- Softens the contact when a robot's tilting wrist runs past its travel and meets the iron wall at the bottom of its fork.
- Datum: the tilt axis. The wall is flat, 205 mm behind it and 224 mm wide, with 14 mm radii in the corners.
- What strikes is the rim of a round steel disc, 200 mm in diameter. It lands first on the fork's middle line, 89 to 106 mm above or below the axis, depending on how far it goes.
- The wall has two M6 threads at each place, 42 mm either side of the middle, 88 mm from the axis.
- Each screw holds a steel spacer sleeve, 9.4 mm wide and 8 mm long under a flange 16 mm wide and 1.5 mm thick. The screw's button head stands 3.3 mm above the flange.
- At its peak of 2,600 N m, the drive presses with about 26 kN.
- Gear oil, coolant and weld dust reach it.
- One above and one below, 2,000 a year.

No thin pad carries 26 kN on the edge of a disc; the iron behind it will. The pad's task is to take the first touch and spare the disc's rim, so a plain strip of rubber does. NBR withstands the oil.

A rectangle of even thickness is cut from strip on a steel-rule die, with no mould to pay for. It is 184 mm long, which fits between the corner radii with 6 mm to spare at each end. At 44 mm wide, it covers 66 to 110 mm from the axis, and so the whole band where the rim can land. It is 8 mm thick.

The two holes are 120 mm apart, which keeps the screws away from the middle, where the disc strikes first. At 84 mm, to match the wall's threads, they would be too close: as the rubber gives way, the rim would meet the flanges of the sleeves about 2 mm before it reached the iron. At 120 mm, it reaches the iron and clears the flanges by 4 mm. The wrist housing's designer is therefore asked to move the wall's threads from 42 to 60 mm either side of the middle. This must be settled before the pad is made, since it does not fit the threads where they are now. The holes are 9 mm wide, so that a spacer sleeve fits round each M6 screw and the rubber is not crushed by tightening.

The part in build123d (millimetres):

```python
"""Wrist damper. The origin is the middle of its back, which lies on the wall 88 mm above or below the tilt axis; X runs along that axis and Z away from the wall."""

from collections import namedtuple
from math import acos, radians, sin, tan
from build123d import *

HERE = Location()
LEAD_IN = 1  # chamfer at the mouth of every bore
DRILL_POINT = 118
PITCH = {3: 0.5, 4: 0.7, 5: 0.8, 6: 1, 8: 1.25, 10: 1.5, 12: 1.75, 16: 2, 20: 2.5, 24: 3}
Hole = namedtuple("Hole", "place d depth kind fine edge", defaults=["drill", 0, 0])  # from its mouth inward: drill, tap or ream; fine: a fine pitch; edge: its countersink


def level(z):
    return Plane.XY.offset(z)


def outline(corners):
    """A face through corners (x, y) or (x, y, radius)."""
    turns = []
    for a, b, c in zip([corners[-1], *corners], corners, [*corners[1:], corners[0]]):
        p = Vector(*b[:2])
        u, v = (Vector(*a[:2]) - p).normalized(), (Vector(*c[:2]) - p).normalized()
        half = acos(u.dot(v)) / 2
        turns.append([p + u * (b[2] / tan(half)), p + (u + v).normalized() * (b[2] / sin(half) - b[2]), p + v * (b[2] / tan(half))] if len(b) > 2 else [p])
    return closed(turns)


def closed(turns):
    edges = []
    for turn, following in zip(turns, [*turns[1:], turns[0]]):
        edges += [Edge.make_three_point_arc(*turn)] if len(turn) > 1 else []
        edges.append(Edge.make_line(turn[-1], following[0]))
    return Face(Wire(edges))


def patch(x0, x1, y0, y1, r=0):
    return outline([(x, y, r) if r else (x, y) for x, y in ((x0, y0), (x1, y0), (x1, y1), (x0, y1))])


def slab(face, plane, depth, mode=Mode.ADD, edge=0, taper=0, ends=(-1,)):
    """Extrudes a sketch from a plane; edge rounds its far end (or the ends given)."""
    plane = plane if isinstance(plane, Plane) else Plane(plane)
    with BuildPart(mode=Mode.PRIVATE) as feature:
        extrude(face if face.normal_at().Z * depth > 0 else -face, abs(depth), taper=taper)
        if edge:
            rims = feature.edges().group_by(Axis((0, 0, 0), (0, 0, depth)))
            fillet([e for k in ends for e in rims[k]], edge)
    add(plane * feature.part, mode=mode)


def seat_room(seat):
    r = seat.d / 2
    mouth = [(r, seat.high - LEAD_IN), (r + LEAD_IN, seat.high)] if seat.kind in ("bore", "through") else [(r, seat.high)]
    return seat.place * Solid.revolve(Plane.XZ * outline([(0, 0), (r, 0), *mouth, (0, seat.high)]), 360, Axis.Z)


def pitch_of(hole):
    return hole.fine or PITCH.get(hole.d, 0)


def hole_room(hole):
    r, z = hole.d / 2, -hole.depth
    corners = [(0, 0), *dict.fromkeys([(r + hole.edge, 0), (r, -hole.edge)]), (r, z)]
    if hole.kind == "tap":
        r -= pitch_of(hole) / 2
        corners += [(r, z), (r, z := z - 3 * pitch_of(hole))]
    return hole.place * Solid.revolve(Plane.XZ * outline([*corners, (0, z - r / tan(radians(DRILL_POINT / 2)))]), 360, Axis.Z)


def machine(seats=(), holes=(), home=HERE):
    """Cuts seats and holes. They are given in coordinates in which the piece lies at home; here these are its own."""
    for room in [seat_room(s) for s in seats if s.kind != "spot"]:
        add(home.inverse() * room, mode=Mode.SUBTRACT)
    for rooms in ([seat_room(s) for s in seats if s.kind == "spot"], [hole_room(h) for h in holes]):
        if rooms:
            add([home.inverse() * room for room in rooms], mode=Mode.SUBTRACT)


WRIST_DAMPER = (184, 44, 5, 8)  # long, wide, corner, thick
WRIST_DAMPER_HOLES = [Hole(Pos(x, 0, WRIST_DAMPER[3]), 9, WRIST_DAMPER[3]) for x in (-60, 60)]  # so far out that the disc's rim clears the sleeves' flanges

long, wide, corner, thick = WRIST_DAMPER
with BuildPart() as damper:
    slab(patch(-long / 2, long / 2, -wide / 2, wide / 2, corner), level(0), thick)
    machine(holes=WRIST_DAMPER_HOLES)

result = damper.part
```
